Design the insulating body for eight RJ45 sockets in a row, latch upward, pitch 15.8. Datum: board's top face, middle of the row, shield's front face; mm.
- Plugs to IEC 60603-7; a latched plug is pulled with 50 N.
- Board: 1.6 thick, 3.25 holes at x ±15.8, ±31.6, y 11. Fine solder tails reach 3 below its top and need guiding in.
- A contact insert enters each port from the rear and lies at y 2 to 18.2: 10.2 wide, its body up to z 5.8, rails 11.6 wide from y 11.5 at z 4.5 to 5.8. Its side hooks rise to z 6.6 at y 10.75. Its own comb, 7.7 wide, stands up to z 7.5 from y 11.5 to 12.3.
- Eight contact arms a port, 0.46 wide, pitch 1.02, press upward at 21 degrees; their tops are at z 8.44 at y 11.
- The shield's inside is 127.0 wide, y 0.2 to 18.35, z 3.2 to 16.5. Its tabs spring outward beside each plug, z 8.1 to 10.5, to y 5.6.
- V-0, soldered on the board; 90,000 a year.

PBT with 30% glass, V-0, is stiff and stands the soldering. It is moulded in two halves that part at y 11, through the pegs. One half forms the mouths, the other the catches, combs and insert pockets, with 0.5 degrees of draft.

The mouth is 12 x 6.9 and narrows to 11.9 x 6.8 half-way in. Above it a 6.3 slot steps to 4.06, which leaves two catches for the latch. Each bears on 1.12 x 1.1, so 25 N makes 20 MPa.

Four 3.1 pegs reach 4.2 below the board's top, past the 3 mm tails, so they find their holes first.

The comb's slots are 0.56 wide at the root and 0.72 at the mouth. They centre each arm and stop it at the set height. Beside the comb, the bar's underside at z 6.1 gives the insert's hooks 0.5 to hold.

Slots from front and rear thin the walls between ports, to keep the plastic even.

The model, in FreeCAD:

```python
"""Jack housing."""

from math import radians, tan

import FreeCAD as App
import Part
from FreeCAD import Vector

PORT_PITCH = 15.8
MOUTH_W, MOUTH_Z = 12, (5.85, 12.75)  # the draft leaves 11.9 x 6.8 half-way in
LATCH_W, LATCH_Z, KEY_W, CATCH_Y, STOP_Y, PIN_PITCH = 6.3, 14.3, 4.06, 2.4, 8.6, 1.02
JACK_W, JACK_Z, JACK_D, DRAFT = 126.6, (3.2, 16.45), 18.3, 0.5
DECK_Z, HOOD_W, ROOF_Z, STOP_Z, RECESS_D, WALL_SLOTS = 13.9, 8.6, 15.4, 10.4, 6.5, (1.1, 1.7)
COMB_Y = (11, 12.2)
COMB_Z = 8.44
COMB_H, COMB_SLOT = 1, (0.56, 0.72)  # a slot's depth, and its width at root and mouth
PEGS, PEG_D, PEG_L, PEG_SEAT = [(i * PORT_PITCH, COMB_Y[0]) for i in (-2, -1, 1, 2)], 3.1, 4.2, 4.2  # they enter the board before the tails
INSERT_W = 10.2
INSERT_Y = (2, 18.2)
INSERT_H = 5.8
INSERT_PLAY = 0.1
RAIL_W = 11.6
RAIL_Y = 11.5
RAIL_Z = 4.5
TAIL_Y = (7.1, 9.64)
ARM_ANGLE = 21
SHIELD_T = 0.2
SHIELD_TOP = 16.7
CUTOUT = [(13, 12.9), (6.7, 14.7), (4.5, SHIELD_TOP)]
TAB_Z = 9.3
TAB_H = 2.4
PORTS = [(i - 3.5) * PORT_PITCH for i in range(8)]
WALLS = [x + PORT_PITCH / 2 for x in PORTS[:-1]]
PINS = [((3.5 - i) * PIN_PITCH, TAIL_Y[i % 2]) for i in range(8)]  # contacts 1 to 8
COMB_W = 2 * PINS[0][0] + COMB_SLOT[0]


def drafted(w, z0, z1, y0, y1, angle):
    """A prism from y0 to y1 that narrows toward the front by this angle.

    It is w wide and reaches from z0 to z1 at y0.
    """
    front, rear = min(y0, y1), max(y0, y1)
    a = (front - y0) * tan(radians(angle))  # grown on each side, at the front
    b = (rear - y0) * tan(radians(angle))  # grown on each side, at the rear
    return Part.makeWedge(
        -w / 2 - a, front, z0 - a, z0 - b, -w / 2 - b,
        w / 2 + a, rear, z1 + a, z1 + b, w / 2 + b,
    )


def block(w, z0, z1):
    """A piece of the body, widest at the comb and drafted to front and rear."""
    return drafted(w, z0, z1, COMB_Y[0], SHIELD_T, DRAFT).fuse(
        drafted(w, z0, z1, COMB_Y[0], JACK_D, -DRAFT)
    )


def plug_cavity():
    """The hollow of one port that opens to the front."""
    cavity = drafted(MOUTH_W, *MOUTH_Z, SHIELD_T, COMB_Y[0], -DRAFT)
    # for the shield's tabs
    cavity = cavity.fuse(
        drafted(CUTOUT[0][0], TAB_Z - TAB_H / 2 - 0.3, TAB_Z + TAB_H / 2 + 0.3, SHIELD_T, RECESS_D, -DRAFT)
    )
    # stepped keyway
    for w, top in ((LATCH_W, LATCH_Z), (KEY_W, SHIELD_TOP)):
        cavity = cavity.fuse(
            Part.makeBox(w, CATCH_Y - SHIELD_T, top - STOP_Z, Vector(-w / 2, SHIELD_T, STOP_Z))
        )
    # the plug's stops, each side of its nose
    for x in (-LATCH_W, LATCH_W):
        cavity = cavity.cut(
            Part.makeBox(LATCH_W, COMB_Y[0], SHIELD_TOP, Vector(x - LATCH_W / 2, STOP_Y, STOP_Z))
        )
    return cavity


def comb_cavity():
    """The opening under the comb, with a slot for each contact."""
    half, mouth = COMB_W / 2 + INSERT_PLAY, COMB_Z - COMB_H
    outline = [(-half, RAIL_Z), (half, RAIL_Z), (half, mouth)]
    for x, _ in PINS:
        outline += [
            (x + COMB_SLOT[1] / 2, mouth),
            (x + COMB_SLOT[0] / 2, COMB_Z),
            (x - COMB_SLOT[0] / 2, COMB_Z),
            (x - COMB_SLOT[1] / 2, mouth),
        ]
    outline.append((-half, mouth))
    outline.append(outline[0])
    wire = Part.makePolygon([Vector(x, COMB_Y[0], z) for x, z in outline])
    depth = COMB_Y[1] - COMB_Y[0]
    # the comb slopes as the contacts do
    slope = Vector(0, depth, depth * tan(radians(ARM_ANGLE)))
    return Part.Face(wire).extrude(slope)


def rear_cavity():
    """The hollow of one port that opens to the rear."""
    cavity = comb_cavity()
    for section, start in (
        ((LATCH_W, MOUTH_Z[1] - 0.2, ROOF_Z), CATCH_Y),  # for the latch, behind its catch
        ((INSERT_W + 2 * INSERT_PLAY, -1, INSERT_H + 2 * INSERT_PLAY), INSERT_Y[0] - 2 * INSERT_PLAY),  # for the insert
        ((RAIL_W + 2 * INSERT_PLAY, RAIL_Z - INSERT_PLAY, INSERT_H + INSERT_PLAY), RAIL_Y),  # for its rails
        ((INSERT_W, RAIL_Z, STOP_Z), COMB_Y[1]),  # behind the comb
        ((RAIL_W + 0.4, INSERT_H + 1.1, MOUTH_Z[1]), COMB_Y[1]),
    ):
        cavity = cavity.fuse(drafted(*section, start, JACK_D, DRAFT))
    return cavity


def wall_cores():
    """The slots that thin the wall between two ports from front and rear."""
    front, rear = WALL_SLOTS
    return (
        drafted(front, RAIL_Z, MOUTH_Z[1], SHIELD_T, RECESS_D, -DRAFT),
        drafted(rear, RAIL_Z, MOUTH_Z[1], RECESS_D + 1, JACK_D, DRAFT),
    )


housing = block(JACK_W, JACK_Z[0], DECK_Z)
hood = block(HOOD_W, DECK_Z - 1, JACK_Z[1])
for x in PORTS:
    housing = housing.fuse(hood.translated(Vector(x, 0, 0)))

plug, rear = plug_cavity(), rear_cavity()
for x in PORTS:
    housing = housing.cut(plug.translated(Vector(x, 0, 0))).cut(rear.translated(Vector(x, 0, 0)))

cores = wall_cores()
for x in WALLS:
    for core in cores:
        housing = housing.cut(core.translated(Vector(x, 0, 0)))
housing = housing.removeSplitter()

for x, y in PEGS:
    seat = Part.makeCylinder(PEG_SEAT / 2, JACK_Z[0], Vector(x, y, 0))
    peg = Part.makeCylinder(PEG_D / 2, 2 * PEG_L, Vector(x, y, -PEG_L))
    tip = min(peg.Edges, key=lambda e: e.CenterOfMass.z)
    peg = peg.makeChamfer(0.8, [tip])
    housing = housing.fuse(seat.fuse(peg))

result = housing
Part.show(result)
```
